Fifteen resistor elements of up to 4 kg hang by M10 rods between two of these frames, five across at 128 mm and three high at 146 mm, and one element must come out without stripping the bank; its nuts measure 18.5 mm over the corners. With the middle rod and the frame's inner face as datum, the posts' tops are 190 mm down, with bolts 187.5 mm to each side and 29 mm outward; on one frame these bolts wear 17 mm sleeves, because the hot rods push it outward by 4.5 mm. An earthed wall stands 104.5 mm outward and must stay 50 mm away, an M6 bonding bolt crosses 64 mm to one side and 24.7 mm down, and the year's need is 600.

Half the elements' weight, about 300 N, hangs on a hot plate that has to stand on two bolts. A channel in 2.28 mm stainless does that: the lower lip is the foot and the upper one stiffens the top. Lips of 50 mm leave 54.5 mm to the wall cold and 50 mm hot.

Each rod sits in an 11 mm keyhole with a 24 mm head 22 mm above it. Nuts pass the head, so an element can lift and shift endwise. The top heads end 180 mm up, about 5 mm short of the bend, and that sets the height of 380 mm.

Foot slots are 28 × 18 mm. Round a 17 mm sleeve they allow 5.5 mm of slide each way, enough for the 4.5 mm. The same slots in the upper lips take a hoist. Eight 70 mm holes between the rods save about 0.55 kg. The blank is turret-punched and folded, with plain open ends.

The part in FreeCAD (millimetres):

```python
"""End frame, drawn lying on its inner face: the middle rod is at the origin, y is up in use and z points outward."""

import math

import FreeCAD as App
import Part
from FreeCAD import Vector

HEAVY = 2.28
BEND_R = 2.5
CLEAR = {3: 3.2, 6: 7, 10: 11, 12: 13.5}  # hole for each bolt size
WELD_NUT = (10, 10, 5)
RAIL_YS = (-130, 245)
COLUMNS, TIERS, PITCH, TIER_PITCH = 5, 3, 128, 146
BAND_T = 1.21
EAR_GAP = 5
LINK_RISE = EAR_GAP / 2 + BAND_T + WELD_NUT[2]
FRAME_L = 562
FRAME_H = 380
FRAME_LIP = 50
FRAME_FOOT = 29
FRAME_VENT = 70
KEYHOLE_D, KEYHOLE_RISE = 24, 22
FOOT_SLOT = (28, 18)
BANK_Y = sum(RAIL_YS) / 2
BOND_BOLT = 16


def rounded_block(width, bottom, radius):
    """Block up to the lip, with its two long bottom edges rounded."""
    block = Part.makeBox(FRAME_L, width, FRAME_LIP - bottom, Vector(-FRAME_L / 2, -width / 2, bottom))
    edges = [
        e for e in block.Edges
        if abs(e.CenterOfMass.z - bottom) < 0.01 and abs(e.Length - FRAME_L) < 0.01
    ]
    return block.makeFillet(radius, edges)


def grid(columns, tiers):
    """Centred grid of points at the element pitch."""
    return [
        Vector((i - (columns - 1) / 2) * PITCH, (j - (tiers - 1) / 2) * TIER_PITCH, 0)
        for i in range(columns)
        for j in range(tiers)
    ]


def keyhole():
    """Keyhole cutter, with the centre of the slot's lower end at the origin."""
    r = CLEAR[10] / 2
    big_r = KEYHOLE_D / 2
    neck = KEYHOLE_RISE - math.sqrt(big_r**2 - r**2)
    a, b = Vector(-r, 0, 0), Vector(r, 0, 0)
    c, d = Vector(r, neck, 0), Vector(-r, neck, 0)
    wire = Part.Wire([
        Part.Arc(a, Vector(0, -r, 0), b).toShape(),
        Part.LineSegment(b, c).toShape(),
        Part.Arc(c, Vector(0, KEYHOLE_RISE + big_r, 0), d).toShape(),
        Part.LineSegment(d, a).toShape(),
    ])
    return Part.Face(wire).extrude(Vector(0, 0, HEAVY))


def foot_slot(x):
    """Cutter through both lips for a slot that runs outward, along z."""
    length, width = FOOT_SLOT
    r = width / 2
    y = -FRAME_H
    low = FRAME_FOOT - (length - width) / 2
    high = FRAME_FOOT + (length - width) / 2
    a, b = Vector(x - r, y, low), Vector(x + r, y, low)
    c, d = Vector(x + r, y, high), Vector(x - r, y, high)
    wire = Part.Wire([
        Part.Arc(a, Vector(x, y, low - r), b).toShape(),
        Part.LineSegment(b, c).toShape(),
        Part.Arc(c, Vector(x, y, high + r), d).toShape(),
        Part.LineSegment(d, a).toShape(),
    ])
    return Part.Face(wire).extrude(Vector(0, 2 * FRAME_H, 0))


frame = rounded_block(FRAME_H, 0, BEND_R + HEAVY)
frame = frame.cut(rounded_block(FRAME_H - 2 * HEAVY, HEAVY, BEND_R))

# an element lifts, shifts its inner nuts through one keyhole and swings out
key = keyhole()
cutters = [key.translated(p) for p in grid(COLUMNS, TIERS)]
cutters += [Part.makeCylinder(FRAME_VENT / 2, HEAVY, p) for p in grid(COLUMNS - 1, TIERS - 1)]
cutters.append(Part.makeCylinder(CLEAR[6] / 2, HEAVY, Vector(PITCH / 2, -LINK_RISE - BOND_BOLT, 0)))

# feet; the upper pair takes the hoist
cutters += [foot_slot(y - BANK_Y) for y in RAIL_YS]

result = frame.cut(cutters).removeSplitter()
Part.show(result)
```
